A frameless 250 W motor that works under water to 7 m needs a closed shell that grips its stator, holds its upper bearing and gets rid of its heat. Heights run from the end shield's rim: its 119.86 mm spigot with an O-ring rises 9 mm, three M5 threads lie on a 139 mm circle, the steel stator, 120.2 mm across, stands from 10 to 60 with a winding head of 77 to 104 mm diameter up to 75, and a 6201 bearing (32 mm outside) from 66 to 76 must float against a wave washer 2 mm high. A cable gland sits 10.5 mm below the rim, midway between two screws, and its spanner needs the space beyond 72 mm from the axis; the shell must go on in any of its three positions, and we need 150 a year.

Heat and grip pull against each other here. Aluminium carries the heat out to the water but grows more than the steel stator. The 120 mm bore is 0.2 mm tight. With 80 K of warming it loses 11.6 × 10⁻⁶ × 80 × 120 = 0.11 mm and still holds. Warmed by 150 K for assembly it opens by 0.42 mm, and the stator drops in against a step at 60.

I turn it from 6061, stator bore and bearing seat in one chucking, so that the air gap stays even. The wall is 4 mm. At full interference its hoop stress is at most 69,000 × 0.2/120 = 115 MPa, against 276 MPa yield.

The bearing seat is 32.02 mm, so the outer ring can slide, and it ends at 78 to leave the washer its 2 mm. Around its boss a milled room reaches 77, which clears the winding by 2 mm. The 150 mm flange has three flats at 72 mm, so the spanner fits whichever way the jacket goes on.

The model, in FreeCAD:

```python
"""Motor jacket. z is the height above the pool's floor; the end shield's rim lies at z = 160."""

import math
import FreeCAD as App
import Part
from FreeCAD import Vector

SLIDING = 0.02  # play of a bearing's outer ring that is pushed in by hand (H7)
WAVE_GAP = 2  # behind each motor's floating bearing, for its wave washer
UP = Vector(0, 0, 1)
CLEAR = {3: 3.4, 4: 4.5, 5: 5.5, 6: 6.6, 8: 9.0}


def clearance(d, depth, points, way=-UP):
    return [Part.makeCylinder(CLEAR[d] / 2, depth, p, way) for p in points]


def polar(r, angle, centre=(0, 0)):
    return centre[0] + r * math.cos(math.radians(angle)), centre[1] + r * math.sin(math.radians(angle))


def bolt_circle(d, count, z, first=0, centre=(0, 0)):
    return [Vector(*polar(d / 2, first + 360 * k / count, centre), z) for k in range(count)]


def half_section(profile):
    """The section of a round piece, from corners given as (diameter, z).

    A third number chamfers the (square) corner or, if negative, rounds it.
    """
    points = [Vector(d / 2, 0, z) for d, z, *rest in profile]
    sizes = [rest[0] if rest else 0 for d, z, *rest in profile]
    ends = []
    for k, p in enumerate(points):
        before = p + (points[k - 1] - p).normalize() * abs(sizes[k])
        after = p + (points[(k + 1) % len(points)] - p).normalize() * abs(sizes[k])
        ends.append((before, after))
    edges = []
    for k, (before, after) in enumerate(ends):
        edges.append(Part.LineSegment(ends[k - 1][1], before).toShape())
        if sizes[k] > 0:
            edges.append(Part.LineSegment(before, after).toShape())
        elif sizes[k] < 0:
            centre = before + after - points[k]
            middle = centre + (points[k] - centre).normalize() * -sizes[k]
            edges.append(Part.Arc(before, middle, after).toShape())
    return Part.Face(Part.Wire(edges))


def turned(profile):
    return half_section(profile).revolve(Vector(0, 0, 0), UP, 360)


def sleeve(bore, outside, z0, z1):
    return [(bore, z0), (outside, z0), (outside, z1), (bore, z1)]


def flat(distance, angle, z0, z1):
    """What is milled off the flange to make room for the gland's spanner."""
    box = Part.makeBox(30, 140, z1 - z0, Vector(distance, -70, z0))
    box.rotate(Vector(0, 0, 0), UP, angle)
    return box


MOTOR_STATOR = 120
MOTOR_STACK = (170, 220)
MOTOR_FLANGE = 150
MOTOR_CIRCLE = 139
SHIELD_RIM = 160
MOTOR_TOP = 242
MOTOR_BEARINGS = (120, 226)
MOTOR_GLAND_ANGLE = -30
MOTOR_GLAND_FLAT = 73
JACKET_ROOM, JACKET_SEAT = 114, MOTOR_BEARINGS[1] + 10 + WAVE_GAP
JACKET_FLAT, JACKET_FLATS = MOTOR_GLAND_FLAT - 1, [MOTOR_GLAND_ANGLE + 120 * k for k in range(3)]
MOTOR_JACKET = [(MOTOR_STATOR, SHIELD_RIM, 1), (MOTOR_FLANGE, SHIELD_RIM, 0.5), (MOTOR_FLANGE, SHIELD_RIM + 8, 0.5), (128, SHIELD_RIM + 8), (128, MOTOR_TOP, -3), (0, MOTOR_TOP),
                (0, JACKET_SEAT), (32 + SLIDING, JACKET_SEAT), (32 + SLIDING, MOTOR_BEARINGS[1] - 1, 0.5), (JACKET_ROOM, MOTOR_BEARINGS[1] - 1), (JACKET_ROOM, MOTOR_STACK[1]), (MOTOR_STATOR, MOTOR_STACK[1])]
JACKET_RECESS = sleeve(44, JACKET_ROOM, MOTOR_BEARINGS[1] - 1, MOTOR_TOP - 5)
JACKET_HOLES = clearance(5, 8, bolt_circle(MOTOR_CIRCLE, 3, SHIELD_RIM, 30), UP)

jacket = turned(MOTOR_JACKET)
jacket = jacket.cut(turned(JACKET_RECESS))
jacket = jacket.cut([flat(JACKET_FLAT, angle, SHIELD_RIM, SHIELD_RIM + 8) for angle in JACKET_FLATS])
jacket = jacket.cut(JACKET_HOLES)

result = jacket.removeSplitter()
Part.show(result)
```
